Most of the radiator's air enters a machine from below, through the open underside of its nose. The rest comes through an opening in the lowest facet of its front panel, which points 35 degrees below level. Something must keep stones and stalks out of this opening and come off for cleaning.

The opening is 314 mm long and 36 mm high; its centre is the datum. The flat facet around it is 73 mm high between one bend and the panel's free edge. Threaded M6 inserts sit in the panel 170 mm each side of the centre, on the long axis. The part lies on the outside. It should block as little air as possible, stop anything thicker than about 15 mm, and take a kick from a boot. It gets wet, gritty and scratched. Yearly need: 60.

The opening is small, so free area comes first. Sixteen upright slots of 36 x 14 mm at 20 mm pitch cover exactly the 314 x 36 mm opening. They leave 7,390 of 11,300 mm², or 65%, open. The bars between them are 6 mm wide and only 36 mm long, which keeps them stiff in 2 mm sheet.

It is a flat plate of DC01, laser-cut, with no bends. Woven mesh would pass more air, but it needs a frame and holds stalks when it is brushed.

The outline is 370 x 54 mm. It overlaps the opening by 9 mm above and below and stays clear of the bend. At each end 28 mm remains for a 6.6 mm screw hole, so two screws free it. The finish is zinc, because paint on slot edges would soon be chipped by grit.

The part in build123d (millimetres):

```python
"""Grille."""

from build123d import *

SIDES = (1, -1)
CLEAR = {3: 3.4, 4: 4.5, 5: 5.5, 6: 6.6, 8: 9, 10: 11, 12: 13.5, 16: 17.5, 20: 22, 24: 26}
SKIN = 2
GRILLE, GRILLE_SLOT, GRILLE_SLOTS = (370, 54), (36, 14), 16  # outline, slot and number of slots


def pierce(diameter, *points):
    """Round holes in the open sketch."""
    with Locations(*points):
        Circle(diameter / 2, mode=Mode.SUBTRACT)


def fixings(size):
    """Centres of the two screw holes in a plate of that size, 15 mm in from its ends."""
    return [(s * (size[0] / 2 - 15), 0) for s in SIDES]


with BuildPart() as grille:
    with BuildSketch():
        RectangleRounded(*GRILLE, 6)
        with GridLocations(GRILLE_SLOT[1] + 6, 0, GRILLE_SLOTS, 1):
            SlotOverall(*GRILLE_SLOT, rotation=90, mode=Mode.SUBTRACT)
        pierce(CLEAR[6], *fixings(GRILLE))
    extrude(amount=SKIN)

result = grille.part
```
